In a small flying toy, a lithium pouch cell hangs beneath the circuit board, and something must hold it there and cushion it. The cell is 17 wide, 25 long and 6.5 mm thick, and weighs 4 g. Its upper face lies 3 mm below the board's underside. Rounded edges leave 14 by 20 mm of that face flat, and the board covers nearly all of it.

A 1 m drop stopped within 5 mm is about 200 g, which puts 8 N on the cell. The pouch must not be pierced or pressed at a point. Fitting should take one quick hand movement, with no curing time. The toy flies at 5 to 35 °C, and we need 200,000 of these a year.

Double-sided adhesive foam does both jobs at once: it bonds on contact and spreads the load over the soft pouch. The gap sets the thickness at 3 mm.

I make it 10 by 12 mm. That stays well inside the cell's flat area, so a pad stuck on slightly askew still bonds over its whole face. With about 119 mm² of adhesive, 8 N is 0.07 MPa, a modest short load for foam tape, to be confirmed by a drop test. A larger pad would only add mass.

The pads are die cut from strip. The corners are rounded at 1 mm, so there is no sharp point from which the adhesive can start to peel.

The part in FreeCAD (millimetres):

```python
"""Foam pad."""

import FreeCAD as App
import Part
from FreeCAD import Vector

PAD_W = 10
PAD_L = 12
PAD_T = 3
PAD_CORNER = 1

pad = Part.makeBox(PAD_W, PAD_L, PAD_T, Vector(-PAD_W / 2, -PAD_L / 2, 0))
corners = [
    e for e in pad.Edges
    if e.BoundBox.ZLength > PAD_T / 2
]
pad = pad.makeFillet(PAD_CORNER, corners)

result = pad
Part.show(result)
```
